In a saw motor running at 15,000 rpm, the blade-end bearing sits in a straight through bore of an aluminium end shield. This piece gives the bearing its shoulder on the motor side. The shield's inner face is the datum, and the bearing's end is flush with it. The bearing is a 6201: 32 mm outside, with an inner ring 18.4 mm across that turns with a 16 mm shaft collar. Three M3 threads lie in the face on a 42 mm circle, 120 degrees apart. The room round them is 64 mm across, and a fan turns 4.5 mm from the face. A side push on the blade may press the bearing against this piece with 100 N. Cooling air passes over it. Each saw has one, and 200 saws are built a year.

Boring the seat straight through is simpler than leaving a shoulder in it, and a thin ring can then serve as the shoulder. I laser-cut it from 1.52 mm DC01 sheet and zinc-plate it.

The 27 mm hole decides the rest. It covers the bearing's outer ring by 2.5 mm all round but stays more than 4 mm away from the turning inner ring and 5.5 mm from the shaft collar. The 50 mm outside diameter leaves 2.3 mm of metal beyond each 3.4 mm screw hole and fits the 64 mm room.

At 100 N each screw takes 33 N, about 6 mm from where the bearing presses. Counting only a 10 mm wide strip at each screw, that is 200 N mm on 3.9 mm³, or about 52 MPa, well within mild sheet. With low button heads of 1.65 mm, 1.3 mm remains to the fan.

CAD program (FreeCAD, mm):

```python
"""Bearing retainer."""

import FreeCAD as App
import Part
from FreeCAD import Vector
from math import cos, radians, sin

CLEARANCE = {3: 3.4, 4: 4.5, 5: 5.5, 6: 6.6, 8: 9.0}
BEARING_LIP_D = 27
SHEET_T = 1.52
RETAINER_D, RETAINER_PCD = 50, 42


def polar(radius, angle):
    return radius * cos(radians(angle)), radius * sin(radians(angle))


RETAINER_SCREWS = [polar(RETAINER_PCD / 2, angle) for angle in (90, 210, 330)]

retainer = Part.makeCylinder(RETAINER_D / 2, SHEET_T)
retainer = retainer.cut(Part.makeCylinder(BEARING_LIP_D / 2, SHEET_T))
for x, y in RETAINER_SCREWS:
    retainer = retainer.cut(Part.makeCylinder(CLEARANCE[3] / 2, SHEET_T, Vector(x, y, 0)))

result = retainer
Part.show(result)
```
